This part carries a bioreactor's stirrer motor on the bearing housing, held by weight alone so that it lifts off by hand. In heights above the headplate, the housing has a 32 mm shoulder at 22 mm, a 25.9 mm nose up to 43.5 mm and a 3 mm pin at 32 mm, reaching 16.35 mm from the axis, that must take the 0.28 N m reaction before the coupling meshes over the last 6 mm of travel; inside turn a 24 mm brim up to 46 mm, which cones to 15 mm at 47 mm, and a 16 mm coupling from 62 to 81 mm. The 40 mm motor sits at 91 mm, with a 21.94 mm spigot and three M3 threads on a 34 mm circle, and its cover, 42 mm outside and 40.1 mm inside, starts at 85 mm and has two holes for M3 screws at 88 mm, 40° to either side of the pin; a gas elbow leaves 17.5 mm round the axis between 26 and 40 mm, and 200 are needed yearly.

The adapter is a stepped tube turned from 304, so the bores that centre it on the housing and centre the motor share one axis.

The lower sleeve is 32 mm outside, inside the elbow's limit, and its 26 mm bore slides over the nose with 0.1 mm of play. A notch 3.4 mm wide, flared at the mouth, takes the pin 11.5 mm before the unit seats, well ahead of the coupling. It ends 1.2 mm above the pin, so the shoulder carries the weight.

Above, the tube narrows to 25 mm. The motor's screws enter from below, and their heads then clear the column by 1.6 mm. The column is 31 mm long, room for a 14 mm screw and a key. Its 22 mm bore takes the motor's spigot and clears the coupling by 3 mm.

A 42 mm flange ends flush with the cover, and a 39.9 mm step centres it. Two tapped holes in the step hold it.

The model, in CadQuery:

```python
"""Motor adapter. Slides over the bearing housing; its notch takes the pin that stops the motor turning."""

import cadquery as cq

CLEAR = {3: 3.4, 4: 4.5, 5: 5.5, 8: 9}
HOUSING_D = 32
HOUSING_H = 22
PIN_Z = 32
NOTCH_W = 3.4
NOTCH_LEAD = 1.5
SLEEVE_TOP, COLUMN_D, COLUMN_TOP, MOTOR_FLANGE_T = 48, 25, 82, 3
SLEEVE_BORE, COLUMN_BORE, MOTOR_Z = 26, 22, 91  # the column's bore centres the motor
MOTOR_D = 40
MOTOR_CIRCLE = 34
MOTOR_SCREW = 3
COVER_D = 42
COVER_BORE = MOTOR_D + 0.1
COVER_Z = COLUMN_TOP + MOTOR_FLANGE_T
COVER_SCREW, COVER_SCREW_L, COVER_SCREW_Z, COVER_SCREW_ANGLES = 3, 5, 3, (-40, 40)


def turned(*points):
    """Round piece from its half section, as (radius, height)."""
    return cq.Workplane("XZ").polyline(points).close().revolve(360, (0, 0, 0), (0, 1, 0))


def solid(*profile):
    """Round piece inside a profile that runs from one end to the other."""
    return turned((0, profile[0][1]), *profile, (0, profile[-1][1]))


def tapped(d, pitch, length):
    """Blind tapped hole, entering upward from z = 0."""
    core, depth = (d - pitch) / 2, length + 3 * pitch
    return turned((0, 0), (d / 2, 0), (d / 2, length), (core, length), (core, depth), (0, depth + 0.6 * core))


ADAPTER_PROFILE = [(HOUSING_D / 2 - 0.3, HOUSING_H), (HOUSING_D / 2, HOUSING_H + 0.3), (HOUSING_D / 2, SLEEVE_TOP), (COLUMN_D / 2, SLEEVE_TOP + 3), (COLUMN_D / 2, COLUMN_TOP),
                   (COVER_D / 2, COLUMN_TOP), (COVER_D / 2, COVER_Z), (COVER_BORE / 2 - 0.1, COVER_Z), (COVER_BORE / 2 - 0.1, MOTOR_Z - 0.5), (COVER_BORE / 2 - 0.6, MOTOR_Z)]
ADAPTER_BORE = [(SLEEVE_BORE / 2 + 0.6, HOUSING_H), (SLEEVE_BORE / 2, HOUSING_H + 0.6), (SLEEVE_BORE / 2, SLEEVE_TOP - 1), (COLUMN_BORE / 2, SLEEVE_TOP - 1), (COLUMN_BORE / 2, MOTOR_Z)]

adapter = solid(*ADAPTER_PROFILE).cut(solid(*ADAPTER_BORE))

motor_holes = (
    cq.Workplane("XY", origin=(0, 0, COLUMN_TOP))
    .polarArray(MOTOR_CIRCLE / 2, 0, 360, 3)
    .circle(CLEAR[MOTOR_SCREW] / 2)
    .extrude(MOTOR_Z - COLUMN_TOP)
)
adapter = adapter.cut(motor_holes)

notch_plane = cq.Workplane("YZ", origin=(0, 0, HOUSING_H))
notch = notch_plane.slot2D(2 * (PIN_Z + 1 - HOUSING_H) + NOTCH_W, NOTCH_W, 90).extrude(HOUSING_D)
lead = notch_plane.polygon(4, NOTCH_W + 2 * NOTCH_LEAD).extrude(HOUSING_D)
adapter = adapter.cut(notch).cut(lead)

cover_hole = (
    tapped(COVER_SCREW, 0.5, COVER_SCREW_L)
    .rotate((0, 0, 0), (0, 1, 0), -90)  # turn +z to -x
    .translate((COVER_BORE / 2, 0, COVER_Z + COVER_SCREW_Z))
)
for angle in COVER_SCREW_ANGLES:
    adapter = adapter.cut(cover_hole.rotate((0, 0, 0), (0, 0, 1), angle))

result = adapter
```
